A robot thumb has a metal core with a motor above it. This part is the half of its skin at y below 0; another half closes the other side. Datum: the thumb's bending axis, with z along the thumb and x away from the palm.

- Core: y = -5.5 to 5.5, x = -2 to 11.5, up to z = 36.2 mm. It is solid from x = -2 to 3; a nut with trunnions reaching y = -5 moves behind that, up to z = 22.
- Above the core: a spine 8 mm wide, x = -2 to 0.6, and a motor 10 mm across at x = 6. A separate tip starts at z = 55.5 mm.
- Six fine motor wires must come down inside, from the tip to the root, clear of the nut.
- A soft boot covers the root up to z = 34 mm on the palm side and 32 mm on the back. Its edge has an inner bead 3.5 mm wide, clamped by a band.
- Width over both halves 20 mm at most.
- 300 a year, painted.

The outside is a free curve and the inside is a set of pockets, so the half shell is sintered in PA12, smoothed and painted. At 300 a year a mould with these undercuts wouldn't pay.

The thumb's skin is 9.5 mm from the middle plane over the core, which leaves 4 mm of wall beside it. That wall is used for the wires. Up to z = 22.4 mm they lie in a keyhole groove, 2.2 mm wide behind a 0.9 mm slit, whose near edge is at y = -6.1 mm, 1.1 mm beyond the trunnions. Higher up, where no nut moves, the groove opens into a plain channel 2.6 mm wide.

The groove's lips decide how deep it lies. The core's pocket reaches y = -5.5 mm, and PA12 needs about 0.7 mm to be sintered reliably. A groove centred at y = -6.7 mm would clear the trunnions too, but its lips would be only 0.2 mm thick at the slit, and the wires could slip out toward the nut. The centre is therefore at y = -7.2 mm: that makes the lips 0.7 mm thick and leaves 1.2 mm of wall outside the groove. The plain channel ends 0.3 mm nearer the core, at y = -8 mm, because the groove for the boot's bead crosses it and leaves 0.8 mm of wall there.

Two countersunk M2 screws at z = 14 and 20 mm go into the solid part of the core. The boot hides their heads.

A groove 0.7 mm deep takes the boot's bead. It runs out over the core's corner, where the wall is kept at 0.8 mm. The top narrows to a neck that ends 0.2 mm under the tip, and a slanted notch on the palm side leaves the spine showing.

CAD program (CadQuery, mm):

```python
"""Inner thumb cover."""

import math
import cadquery as cq

BEARING_W = 3.5
THRUST_WALL = 1
THRUST_W = 1
SHIM_T = 0.2
END_PLAY = 0.1
FRONT_BEARING_Z = -THRUST_WALL - BEARING_W
REAR_BEARING_Z = FRONT_BEARING_Z - THRUST_W - BEARING_W
NOSE_Z = REAR_BEARING_Z - SHIM_T - END_PLAY
NOSE_L = 4.5
HOUSING_Z = NOSE_Z - NOSE_L
MOTOR_D = 10
SCREW_X, WALL_Z = -6, -22.4
BRACKET_W = 11
BRACKET_BACK = -11.5
BRACKET_END = WALL_Z + HOUSING_Z
FRAME_X = -1.5
FRAME_T = 3.5
FRAME_FRONT = FRAME_X + FRAME_T
SEAM = 0.1
SWING_Y, SWING_Z, SWIVEL_ARM = 23, 25, 22  # under the boot
SWING_X = FRAME_FRONT - BRACKET_BACK
THUMB_LEAN = 7
SPINE_X, SPINE_T, SPINE_W, SPINE_END = 2, 2.6, 8, -64
THUMB_COVER_SCREWS, THUMB_COVER_SCREW_X, THUMB_COVER_SEAT = (14, 20), 0.4, 7.8
LEAD_Y = -6.7
LEAD_WAY = 2.6
LEAD_GRIP, LEAD_SLIT, LEAD_GRIP_Y = 2.2, 0.9, -7.2  # a keyhole groove holds it clear of the nut, behind lips 0.7 thick
THUMB_ROWS = [(9, -4.5, 14.5, 9.5, 3), (30, -4, 14.5, 9.5, 2.8), (42, -3.6, 15.2, 9.5, 2.7), (51, -3.6, 16, 9.8, 2.6)]
THUMB_NECK = (-3.2, 13, 9.3, 55.3)  # inner side, outer side, half width, top
THUMB_NOTCH = [(-5, 43), (3, 56), (-5, 56)]  # the covers are cut back under the tip, where the dark spine shows
BOOT_RING = (35, 59.5, 54.5, 55)  # the boot's last ring: web x and z, heel x and z
BEAD_W, BEAD_DEPTH = 3.5, 0.7  # the cuff's bead lies in a groove round the thumb's covers
CORE_PLAY, BEAD_FLOOR = 0.15, 0.8  # the covers' room on the core, and the wall that the groove leaves over it
COUNTERSUNK = {2: (4.48, 2.4)}  # ISO 10642: head, clearance hole


def block(x, y, z):
    """A box between two values along each axis; a single value is a width about zero."""
    spans = [sorted(s) if isinstance(s, tuple) else (-s / 2, s / 2) for s in (x, y, z)]
    corner = tuple(a for a, _ in spans)
    return cq.Workplane(origin=corner).box(*(b - a for a, b in spans), centered=False)


def between(rows, place):
    """The row at a fractional place in the list, on curves that pass through all rows and never overshoot them."""
    k = min(int(place), len(rows) - 2)
    t, row = place - k, []
    for column in zip(*rows):
        steps = [b - a for a, b in zip(column, column[1:])]
        slopes = [steps[0], *(2 * p * q / (p + q) if p * q > 0 else 0 for p, q in zip(steps, steps[1:])), steps[-1]]
        row.append(column[k] + t * t * (3 - 2 * t) * steps[k] + t * (1 - t) ** 2 * slopes[k] + t * t * (t - 1) * slopes[k + 1])
    return row


def oval(angle, fullness):
    """A point of the unit superellipse: fullness 2 is a circle, 4 nearly a square."""
    c, s = math.cos(math.radians(angle)), math.sin(math.radians(angle))
    reach = (abs(c) ** fullness + abs(s) ** fullness) ** (-1 / fullness)
    return reach * c, reach * s


def skin_point(row, angle):
    z, back, front, half, fullness, widest = row
    c, s = oval(angle, fullness)
    return cq.Vector(widest + c * (front - widest if c > 0 else widest - back), s * half, z)


def through(rings):
    """A smooth solid through closed rings of points."""
    wires = [
        cq.Wire.assembleEdges([cq.Edge.makeSpline(ring, periodic=True, parameters=list(range(len(ring) + 1)))])
        for ring in rings
    ]
    return cq.Workplane(obj=cq.Solid.makeLoft(wires))


def digit(rows, points=20, steps=2):
    """A thumb's skin from rows (z, back, front, half width, fullness)."""
    rows = [(z, a, b, half, n, (a + b) / 2) for z, a, b, half, n in rows]
    sections = [between(rows, k / steps) for k in range(steps * (len(rows) - 1) + 1)]
    return through([[skin_point(row, 180 + 360 * k / points) for k in range(points)] for row in sections])


def cuff_groove(depth, play):
    """The bead's groove, run out over the two inner corners of the thumb's core."""
    web_x, web_z, heel_x, heel_z = BOOT_RING
    ring = cq.Plane(
        origin=(web_x, SWING_Y, web_z), xDir=(0, 1, 0), normal=(web_z - heel_z, 0, heel_x - web_x)
    )
    thumb = cq.Location((SWING_X + SWIVEL_ARM, SWING_Y, SWING_Z), (0, 1, 0), THUMB_LEAN)
    band = block(60, 60, (-BEAD_W - play, 2 * SEAM)).val().moved(thumb.inverse * cq.Location(ring))
    waist = digit([(z, a + depth, b - depth, half - depth, n) for z, a, b, half, n in THUMB_ROWS])
    wall = BEAD_FLOOR + BEAD_DEPTH - depth
    floor = (
        block((-SPINE_X - CORE_PLAY - wall, 0), BRACKET_W + 2 * wall, (0, -SPINE_END))
        .edges("|Z and <X")
        .fillet(wall)
    )
    return cq.Workplane(obj=band).cut(waist).cut(floor)


def countersink(d, depth, z):
    """The room of a countersunk screw in the cover's side, from its head's top inward."""
    head, hole = COUNTERSUNK[d]
    points = [(0, 3), (head / 2 + 0.2, 3), (head / 2 + 0.2, 0.2), (hole / 2, (hole - head) / 2), (hole / 2, -depth), (0, -depth)]
    return (
        cq.Workplane("XY", origin=(THUMB_COVER_SCREW_X, side * THUMB_COVER_SEAT, z))
        .polyline([(r, side * h) for r, h in points])
        .close()
        .revolve(360, (0, 0, 0), (0, 1, 0))
    )


side = -1

inner, outer, half, top = THUMB_NECK
neck_z = THUMB_ROWS[-1][0] - 1
neck = block((inner, outer), 2 * half, (neck_z, top)).edges("|Z").fillet(7.6)
notch = cq.Workplane("XZ").polyline(THUMB_NOTCH).close().extrude(2 * half, both=True)

cover = (
    digit(THUMB_ROWS)
    .union(neck)
    .cut(notch)
    .cut(cuff_groove(BEAD_DEPTH, SEAM))
    .cut(block((-SPINE_X - CORE_PLAY, CORE_PLAY - BRACKET_BACK), BRACKET_W, (0, 0.3 - BRACKET_END)))
)

# Room for the spine and the motor above the core, and for the motor's wires from z = 0
start = -BRACKET_END
cover = (
    cover.cut(block((-SPINE_X, SPINE_T - SPINE_X + 0.2), SPINE_W + 0.3, (start, 0.5 - SPINE_END)))
    .cut(block((0, -SCREW_X), SPINE_W - 2, (start, top)))
    .cut(cq.Workplane(origin=(-SCREW_X, 0, start)).circle((MOTOR_D + 0.8) / 2).extrude(top - start))
    .cut(cq.Workplane(origin=(-SCREW_X, LEAD_GRIP_Y, 0)).circle(LEAD_GRIP / 2).extrude(-WALL_Z))
    .cut(block(LEAD_SLIT, (LEAD_GRIP_Y, 0), (0, -WALL_Z)).translate((-SCREW_X, 0, 0)))
    .cut(block(LEAD_WAY, (LEAD_Y - LEAD_WAY / 2, 0), (-WALL_Z, top)).translate((-SCREW_X, 0, 0)))
)

cover = cover.intersect(block(60, (side * SEAM, side * 20), 200))
for z in THUMB_COVER_SCREWS:
    cover = cover.cut(countersink(2, 4, z))

result = cover
```
